Cover for a satellite antenna on the rear roof corner of a delivery vehicle, 200 a year.

The datum is a 12 mm cable hole in the roof. Round it lies a shallow dish whose floor falls 2° to the rear, so that rain runs off. The floor extends 106 mm ahead of the hole, is about 150 mm wide there and is open to the rear. It ends about 40 mm behind the hole, and sooner toward the vehicle's side. From there the roof curves down, and 90 mm behind the hole it lies about 30 mm below the line of the floor. The antenna is a flat disc, 56 mm across and 12 mm thick, weighing 60 g. It must lie level with a clear view of the sky through nothing but plastic, and its lead needs about 25 mm of height beneath it to bend into the hole.

The cover keeps rain out of the hole, stands in full sun all year and may be leaned on with 200 N. The dish must still drain past it.

Sun decides the material: ASA keeps its toughness outdoors and lets satellite signals through. I mould it with 3 mm walls and paint it.

The pod is a hollow cap, open below, about 180 mm long and 113 mm wide at its foot. That leaves nearly 20 mm of dish on either side for water to pass. The foot is cut to the dish's sloping floor and, behind its end, to the falling roof, so it beds all round while the top stays level. The rear wall therefore reaches about 30 mm lower than the rest. The 0.2 mm left under the foot is for the adhesive that holds the cover and keeps the rain out.

The top is 47 mm above the floor at the cable hole. The antenna is bonded under it, which leaves about 32 mm below for the lead. Every wall leans inward toward the top, by at least 2°, so cavity and core part in one straight pull and the tool needs no slides. Low on the flank the wall steps in by 6 mm, and the top edge is bevelled.

The model, in CadQuery:

```python
"""Right antenna pod, in the vehicle's axes: x forward, y left, z up, from the road between the axles.

The cable hole is at x -942, y -278, where the dish's floor is at z 1292.
"""

import math
import cadquery as cq

BODY = [
    (-150, -1130, 1130, 425, 60, 80),
    (60, -1192, 1190, 468, 72, 88),
    (280, -1219, 1226, 498, 84, 98),
    (500, -1218, 1226, 507, 100, 121),
    (725, -1193, 1200, 495, 128, 158),
    (950, -1146, 1155, 488, 138, 175),
    (1150, -1075, 1084, 480, 143, 181),
    (1281, -1003, 960, 449, 141, 173),
    (1334, -878, 774, 381, 133, 153),
    (1368, -544, 468, 250, 103, 112),
    (1388, -200, 200, 90, 45, 45),
    (1388, 140, -140, -63, -31, -31),
]
WALL = 3
BOND = 0.2
OVERLAY = (-WALL - BOND, -BOND)
SPOILER_REACH = 66
ANTENNA_AT, ANTENNA_TOP = (-942, -278), 1339
DISH_X, DISH_Z, DISH_W, DISH_FALL, DISH_DRAFT, DISH_BLEND = -836, 1296, 142, 2, 20, 14  # each antenna pod stands in a dish that drains to the rear
DISH_H = 55


def tan(degrees):
    return math.tan(math.radians(degrees))


def outline(z, *corners):
    """A polygon at height z; the third number rounds that corner."""
    wire = cq.Wire.makePolygon([cq.Vector(u, v, z) for u, v, _ in corners], close=True)
    for u, v, radius in corners:
        at = cq.Vector(u, v, z)
        corner = min(wire.Vertices(), key=lambda vertex: (vertex.Center() - at).Length)
        wire = wire.fillet2D(radius, [corner])
    return wire


def about(middle, size):
    return middle - size / 2, middle + size / 2


def centred(z, width, height, radius, at):
    u, v = about(at[0], width), about(at[1], height)
    return outline(z, (u[0], v[0], radius), (u[1], v[0], radius), (u[1], v[1], radius), (u[0], v[1], radius))


def ring(z, tail, nose, half, tail_corner, nose_corner):
    """The 24 control points of one row, from the nose round the left side."""

    def quarter(end, corner):
        return [(end, 0), (end - 0.08 * corner, 0.42 * half), (end - 0.3 * corner, 0.82 * half), (end - 1.1 * corner, 0.968 * half), (0.62 * end, 0.994 * half), (0.3 * end, half)]

    left = quarter(nose, nose_corner) + [(0, half)] + quarter(tail, -tail_corner)[::-1]
    return [(x, y, z) for x, y in left + [(x, -y) for x, y in left[-2:0:-1]]]


NET = [ring(*row) for row in BODY]


def surface(u, v):
    """A point of the cubic B-spline over NET, with the top of the tail drawn out into the spoiler."""

    def weights(t):
        return (1 - t) ** 3 / 6, (3 * t**3 - 6 * t * t + 4) / 6, (-3 * t**3 + 3 * t * t + 3 * t + 1) / 6, t**3 / 6

    def ease(t):
        t = min(max(t, 0), 1)
        return t * t * (3 - 2 * t)

    i, j = math.floor(u), min(int(v), len(NET) - 4)
    terms = [(a * b, NET[j + m][(i + k - 1) % 24]) for k, a in enumerate(weights(u - i)) for m, b in enumerate(weights(v - j))]
    x, y, z = (sum(w * p[axis] for w, p in terms) for axis in range(3))
    return cq.Vector(x - SPOILER_REACH * ease((-x - 830) / 170) * ease((z - 1085) / 210), y, z)


def grid():
    """Rows of points on the surface, each with its normal."""

    def spot(u, v):
        point = surface(u, v)
        along = (surface(u + 1e-4, v) - point).normalized()
        up = (surface(u, v + 1e-4) - point).normalized()
        return point, along.cross(up).normalized()

    first, steps = 4, 5
    return [[spot(i / steps, j / steps) for i in range(24 * steps)] for j in range(first * steps, (len(NET) - 3) * steps + 1)]


def body(depth):
    """All that lies deeper than this under the surface."""
    spots = grid()
    rows = [[point - normal * depth for point, normal in row] for row in spots]
    for row, z in ((rows[0], spots[0][0][0].z), (rows[-1], rows[-1][0].z)):
        row[:] = [cq.Vector(p.x, p.y, z) for p in row]
    return cq.Solid.makeLoft(
        [cq.Wire.assembleEdges([cq.Edge.makeSpline(row, periodic=True, parameters=list(range(len(row) + 1)))]) for row in rows]
    )


def dished_body(depth):
    """The body with the antenna's dish blended into it."""
    under = depth - OVERLAY[0]
    out = under * tan(45 - DISH_DRAFT / 2)
    floor = outline(
        -under,
        (0, -DISH_W / 2, 56),
        (0, DISH_W / 2, 56),
        (-260, DISH_W / 2 + 14, 20),
        (-260, -DISH_W / 2 - 14, 20),
    ).offset2D(out)[0]
    brim = floor.offset2D(DISH_H * tan(DISH_DRAFT))[0].moved(cq.Location(cq.Vector(0, 0, DISH_H)))
    dish = (
        cq.Workplane(obj=cq.Solid.makeLoft([floor, brim]))
        .faces("<Z")
        .edges()
        .fillet(DISH_BLEND / 2 + under)
        .rotate((0, 0, 0), (0, 1, 0), -DISH_FALL)
        .translate((DISH_X, ANTENNA_AT[1], DISH_Z))
    )
    solid = body(depth).cut(dish.val()).Solids()[0]
    skin = max((face for face in solid.Faces() if face.geomType() == "BSPLINE"), key=lambda face: face.Area())
    return solid.fillet(DISH_BLEND - under, [edge for rim in skin.innerWires() for edge in rim.Edges()])


def lump(wall):
    rows = [(1230, 186), (1306, 180), (1312, 168), (ANTENNA_TOP - 7, 164), (ANTENNA_TOP, 148)]  # height, length
    sizes = [(z - wall * (1 if z == ANTENNA_TOP else 0.4), length - wall * (0.8 if z == ANTENNA_TOP else 2)) for z, length in rows]
    return cq.Solid.makeLoft([centred(z, length, length - 68, length / 2 - 44, ANTENNA_AT) for z, length in sizes], True)


result = (
    cq.Workplane(obj=lump(0))
    .cut(cq.Workplane(obj=lump(WALL)), clean=False)
    .cut(cq.Workplane(obj=dished_body(OVERLAY[0] - BOND)), clean=False)
)
```
